This part closes a coin-cell wall switch from behind and stays on the wall, on 34 mm square foam tape 0.5 mm thick, when a tenant opens the case from below with a blade. Heights are from its back and positions from its centre: the frame's 46 mm rim starts at 4.8 mm with a 44.5 mm rebate to 5.6 mm, and its ledge, 40.2 mm clear, has its front at 8.6 mm; the board's back lies at 5.4 mm, with notches reaching in to 17.8 mm, 8.6 mm wide at the top and 11.6 mm at the bottom, switches at (±10.4, ±14), and feet at (±10.4, 0) that each may pass on 75 N; outside the 34 mm wide board a carrier ends at 6.2 mm. The cell, 20 mm across, sits at (0, -4) from 2.2 to 5.4 mm in a 20.6 mm seat open toward the top, which this part must close, under a clip reaching back to 1.6 mm; 100,000 are needed a year.

Two spring catches hold the frame's ledge, and they settle the material. Each arm is 1 mm thick and 7.4 mm long with a 0.8 mm barb, so snapping in strains it 3 × 0.8 × 1 / (2 × 7.4²) = 2.2%, which ABS takes for a case that is seldom opened. A 45° step under the square barb stands 0.25 mm into the ledge and draws the joint tight.

The arms are 8 and 11 mm wide. The wider one can't enter the top notch, so the cover goes on one way up. A window in the floor under each barb lets the injection mould pull straight.

Ribs 0.95 mm thick rise to the board behind the switches and feet. The one behind a foot carries 75 N on 3.0 mm², 25 MPa, which is fine for a brief push. Stops wait 0.2 mm behind the carrier's edge.

A curved fence overlaps the cell's rim by 1.5 mm below its lead-in and shuts its way out. The floor is 1.35 mm, with a 0.2 mm recess that locates the tape.

The part in CadQuery (millimetres):

```python
"""Rear cover."""

from math import radians, tan

import cadquery as cq

SIZE = 46
CORNER_R = 1.6
SEAM_Z, SEAM_GAP = 4.8, 0.15
WALL = 1.2
SIDE_WALL = 1.5
RIB = 0.95
ROOT_R = 0.3
PLAY = 0.2
LEAD_IN = 0.5
DRAFT, SHUT_OFF = 1, 3  # degrees
INSIDE = SIZE - 2 * SIDE_WALL
BOARD_W = 34
BOARD_T = 0.8
BOARD_Z = 5.4
CELL_SEAT, CELL_Y = 20.6, -4
DECK = 40
DECK_R = 1
ROOM_H = 1.2
CARRIER_Z, DECK_H = BOARD_Z + BOARD_T, ROOM_H + WALL
DECK_Z = CARRIER_Z + DECK_H
COLLAR_R = 0.7
OPENING = 42
LEDGE = DECK + PLAY
REBATE = 44.5
LIP_H = 0.8
SIDE_GAP = 0.3
SKIRT_L = 39.4
BARB_LAND = 0.15
ROCKER_W = (OPENING - 3 * SIDE_GAP) / 2
ROCKER_X = (ROCKER_W + SIDE_GAP) / 2
BACK_R = 0.5
FLOOR, PROP_L, STUB_X, STUB_Y, STUB_L, STOP_L, FENCE_H, FENCE_ANGLE = 1.35, 8.4, 7.6, 0.5, 3.5, 3, 2.8, 80
HOOK_W = 8
LATCH_W = 11
HOOK_T = 1
HOOK_HEAD = 1.6
HOOK_TIP = 0.8
WINDOW = 1
CATCH = 0.8
HOOK_PRELOAD = 0.25
TAKE_UP = 0.15
PAD_R = 3
RECESS = 35
RECESS_DEPTH = 0.2
RIM_Z, BARB_Z = SEAM_Z - SEAM_GAP, DECK_Z + TAKE_UP
HOOKS = [
    (cq.Location((0, 0, 0), (0, 0, 1), turn) * cq.Location((LEDGE / 2, 0, 0)), width)
    for turn, width in ((90, HOOK_W), (-90, LATCH_W))
]


def drafted_square(size, radius, start, end):
    """A rounded square that has its size at z = start and narrows toward z = end."""
    outline = cq.Sketch().rect(size, size).vertices().fillet(radius)
    return cq.Workplane("XY", origin=(0, 0, start)).placeSketch(outline).extrude(end - start, taper=DRAFT)


def level(body, z):
    """The largest flat face at height z."""
    return body.faces("|Z").filter(lambda f: abs(f.Center().z - z) < 0.01).sort(lambda f: f.Area())[-1]


def tooth(outline, width):
    """A hook with that outline in x and z, which has its width at the first corner"""
    low, high = outline[0][1], max(z for _, z in outline)
    narrow = width - 2 * (high - low) * tan(radians(DRAFT))
    sides = (
        cq.Workplane("YZ")
        .polyline([(-width / 2, low), (width / 2, low), (narrow / 2, high), (-narrow / 2, high)])
        .close()
        .extrude(SIZE, both=True)
    )
    return cq.Workplane("XZ").polyline(outline).close().extrude(width, both=True).intersect(sides)


def window(depth, width, z):
    """The room under a barb at height z, open to the back"""
    spread = 2 * z * tan(radians(SHUT_OFF))
    return (
        cq.Workplane("XY", origin=(depth / 2, 0, 0))
        .rect(depth + spread, width + spread)
        .extrude(z, taper=SHUT_OFF)
    )


def hook(width):
    """A hook of the cover, unbent, with x = 0 at the ledge's edge. Its 45 degree step stands HOOK_PRELOAD into the ledge
    and draws the case tight; the square face beyond the step locks"""
    step, top = HOOK_PRELOAD + TAKE_UP, DECK_Z + HOOK_HEAD
    # The arm's outer face carries on from the side of its window
    root, neck = (-depth * tan(radians(SHUT_OFF)) for depth in (BARB_Z - FLOOR, step))
    arm = tooth([(root - HOOK_T, FLOOR), (root, FLOOR), (neck, BARB_Z - step), (step, BARB_Z), (CATCH, BARB_Z),
                 (CATCH, BARB_Z + BARB_LAND), (-PLAY / 2, top), (-PLAY / 2 - HOOK_TIP, top)], width)
    return level(arm, top).edges("|X").chamfer(LEAD_IN)


cover = drafted_square(SIZE, CORNER_R, RIM_Z, 0)
cover = level(cover, 0).edges().fillet(BACK_R)

# Lip with its lead-in, and hollow
cover = cover.union(drafted_square(REBATE - PLAY, COLLAR_R, RIM_Z, RIM_Z + LIP_H))
cover = level(cover, RIM_Z + LIP_H).edges().chamfer(LEAD_IN / 2)
cover = cover.cut(drafted_square(INSIDE, DECK_R, RIM_Z + LIP_H, FLOOR))

# Ribs that back the board under the switches, beside the hooks and under the carrier's feet
ribs = (
    cq.Workplane("XY", origin=(0, 0, FLOOR))
    .rarray(2 * ROCKER_X, INSIDE + PLAY - PROP_L, 2, 2)
    .rect(RIB, PROP_L)
    .rarray(2 * STUB_X, INSIDE + PLAY - STUB_L, 2, 2)
    .rect(RIB, STUB_L)
    .pushPoints([(-ROCKER_X, STUB_Y + STUB_L / 2), (ROCKER_X, STUB_Y + STUB_L / 2)])
    .rect(RIB, STUB_L)
    .extrude(BOARD_Z - FLOOR, taper=DRAFT / 2)
)
cover = cover.union(ribs)

# Stops close behind the carrier's corners and sides, for a hard push there
stops = (
    cq.Workplane("XY", origin=(0, 0, FLOOR))
    .rarray(BOARD_W + STOP_L + 4 * PLAY, SKIRT_L / 2 - PLAY, 2, 3)
    .rect(STOP_L, RIB)
    .extrude(CARRIER_Z - PLAY - FLOOR, taper=DRAFT / 2)
)
cover = cover.union(stops)

# Fence with a lead-in, which keeps the CR2032 from sliding out of its clip
seat, slope = CELL_SEAT / 2, tan(radians(DRAFT / 2))
fence = (
    cq.Workplane("XZ", origin=(0, CELL_Y, FLOOR))
    .polyline([
        (seat, 0),
        (seat + RIB, 0),
        (seat + RIB - FENCE_H * slope, FENCE_H),
        (seat + FENCE_H * slope + 2 * PLAY, FENCE_H),
        (seat + (FENCE_H - 2 * PLAY) * slope, FENCE_H - 2 * PLAY),
    ])
    .close()
    .revolve(FENCE_ANGLE, (0, 0, 0), (0, 1, 0))
    .rotate((0, CELL_Y, 0), (0, CELL_Y, 1), 90 - FENCE_ANGLE / 2)
)
cover = cover.union(fence)
cover = level(cover, FLOOR).edges().fillet(ROOT_R)

# Hook and latch over their windows
for place, width in HOOKS:
    cover = cover.cut(window(WINDOW, width, BARB_Z).val().moved(place))
    cover = cover.union(hook(width).val().moved(place))
    cover = level(cover, FLOOR).edges().filter(lambda e: abs(e.Length() - width) < 0.01).fillet(2 * ROOT_R)

# Recess for the pad
cover = cover.cut(drafted_square(RECESS, PAD_R, 0, RECESS_DEPTH))

result = cover
```
